Each of a hexacopter's six arms is a hollow shell in two halves, and this is the lower one; 1,200 a year. It meets the upper half in the plane of the arm's axis, along an outline 47 mm wide at the root, 33 mm at the neck and 126 mm round at the motor pod, which is 48 mm deep in all. From the coupling's joint face, a sleeve 45.4 mm across lies bonded inside the root from 14 to 38 mm and takes two 3 mm rivets at 26 mm, 30° either side of the bottom; the motor's axis is at 503 mm, lifts 118 N, and its screws on a 72 mm circle, two in line with the arm and two square to it, must be reached from below, through an opening that a cover closes with four M3 rivet nuts (5 mm holes) on a 98 mm circle, at 45° to the arm. The arm rises outward by 5° and flies in rain.

Light, hollow and 1,200 a year point to a pressed half shell. I draw it from 0.6 mm 5052-H32, then pierce and trim it. Parted at the axis, it has no undercut.

Just outside the sleeve the moment is 118 N x 465 mm = 55 N m. Closed by its upper half, the 47 mm tube has about 1,000 mm³, so it sees 55 MPa. The arm tapers to the neck because the moment falls toward the motor. An 11 mm blend leads into the pod.

The opening is a 78 mm square with 22 mm corners, turned by 45°. Its corners reach 46 mm out, past the motor's screws at 36 mm, and its sides leave lands for the rivet nuts.

Water collects just outside the sleeve, so a 2 mm drain sits there, at the bottom. At three times the plain stress its edge sees some 165 MPa, under the 193 MPa yield, but it needs a fatigue test.

The model, in build123d:

```python
"""Arm underside."""

import functools
import math
from build123d import *

DIHEDRAL = 5
MOTOR_R = 800
ARM_WALL = 0.6
RUN_OUT = 50
ARM_ROOT_D, ARM_TIP_D, ARM_SLEEVE = 47, 33, 38
POD_D, POD_H, POD_BULGE, POD_ROUND, NECK_BLEND = 126, 48, 6, 4, 11
RECESS_D, RECESS_DEPTH, RECESS_ROUND = 102, 5.5, 1.5
POD_HATCH = (78, 78, 22)
POD_SCREW_R = 49
POD_NUT_HOLE = 5
DRAIN_D = 2  # at the arm's lowest point
PLATE_T = 3
PLATE_Z = POD_H / 2 - RECESS_DEPTH
POD_X = (MOTOR_R + (PLATE_Z + PLATE_T) * math.sin(math.radians(DIHEDRAL))) / math.cos(math.radians(DIHEDRAL))
JOINT_X = 302
RING_END = 14
TAIL_L = 24
RIVET_HOLE = 3.1
RIVET_Z = RING_END + TAIL_L / 2
KEY_TURN = 30  # the two rivets sit this many degrees either side of the bottom


def sin(angle):
    return math.sin(math.radians(angle))


def cos(angle):
    return math.cos(math.radians(angle))


UP = (Align.CENTER, Align.CENTER, Align.MIN)
POD_SCREWS = [(POD_SCREW_R * cos(angle), POD_SCREW_R * sin(angle)) for angle in range(45, 360, 90)]


def beneath(turn, radius, z):
    """A place on a coupling's round, turned from its bottom; z points outward."""
    return Rot(0, 0, turn) * Pos(0, -radius, z) * Rot(90, 0, 0)


RIVETS = [beneath(turn, ARM_ROOT_D / 2, RIVET_Z) for turn in (-KEY_TURN, KEY_TURN)]
ARM_ROOT_X, ARM_NECK_X = JOINT_X + RING_END - POD_X, 2 * POD_BULGE - POD_D / 2  # the arm's origin is the middle of its pod
ARM_JOINT = Plane.YZ.offset(JOINT_X - POD_X).location
ARM_HOLES = [*((ARM_JOINT * at, RIVET_HOLE) for at in RIVETS), (ARM_JOINT * beneath(0, ARM_ROOT_D / 2, RING_END + TAIL_L + DRAIN_D), DRAIN_D)]


@functools.cache
def arm_body(inset):
    """The outside of the arm with its pod (inset 0), or the room in it."""
    half, edge = POD_H / 2 - inset, POD_D / 2 - POD_BULGE - 0.6 * inset
    root, neck = ARM_ROOT_X - RUN_OUT, ARM_NECK_X
    floor_r, rim_r = RECESS_D / 2 - RECESS_DEPTH / 2 + 0.6 * inset, RECESS_D / 2 + 0.6 * inset
    with BuildPart() as arm:
        with BuildSketch(Plane.XZ) as barrel:
            with BuildLine():
                Polyline((edge, -half), (0, -half), (0, half), (edge, half))
                ThreePointArc((edge, half), (POD_D / 2 - inset, 0), (edge, -half))
            make_face()
            fillet(barrel.vertices().group_by(Axis.X)[-1], POD_ROUND - inset)
        revolve(axis=Axis.Z)
        with BuildSketch(Plane.XY):
            Polygon((root, 0), (neck, 0), (neck, ARM_TIP_D / 2 - inset), (ARM_ROOT_X + ARM_SLEEVE, ARM_ROOT_D / 2 - inset), (root, ARM_ROOT_D / 2 - inset), align=None)
        revolve(axis=Axis.X)
        fillet(arm.edges().filter_by(GeomType.BSPLINE), NECK_BLEND + inset)
        with Locations((0, 0, PLATE_Z - inset)):  # recess for the motor plate
            Cone(floor_r, 2 * rim_r - floor_r, 2 * RECESS_DEPTH, align=UP, mode=Mode.SUBTRACT)
        for radius, size in ((rim_r, 2.5 - inset), (floor_r, RECESS_ROUND + inset)):
            fillet([e for e in arm.edges().filter_by(GeomType.CIRCLE) if abs(e.radius - radius) < 0.01], size)
    return arm.part


def arm_half(keep):
    skin, room = arm_body(0), arm_body(ARM_WALL)
    with BuildPart() as half:
        add(skin)
        add(room, mode=Mode.SUBTRACT)
        split(bisect_by=Plane.YZ.offset(ARM_ROOT_X))
        split(bisect_by=Plane.XY, keep=keep)
    return half.part


def pod_hatch():
    """The opening in the pod's underside; its corners lie under the motor's outer screws, and its sides leave lands for the nuts."""
    with BuildSketch() as hatch:
        RectangleRounded(*POD_HATCH, rotation=45)
    return hatch.sketch


half, hatch = arm_half(Keep.BOTTOM), pod_hatch()
with BuildPart() as arm:
    add(half)
    with BuildSketch():
        add(hatch)
        with Locations(*POD_SCREWS):
            Circle(POD_NUT_HOLE / 2)
    extrude(amount=-POD_H, mode=Mode.SUBTRACT)
    for place, size in ARM_HOLES:
        with Locations(place):
            Cylinder(size / 2, 4 * ARM_WALL, mode=Mode.SUBTRACT)

result = arm.part
```
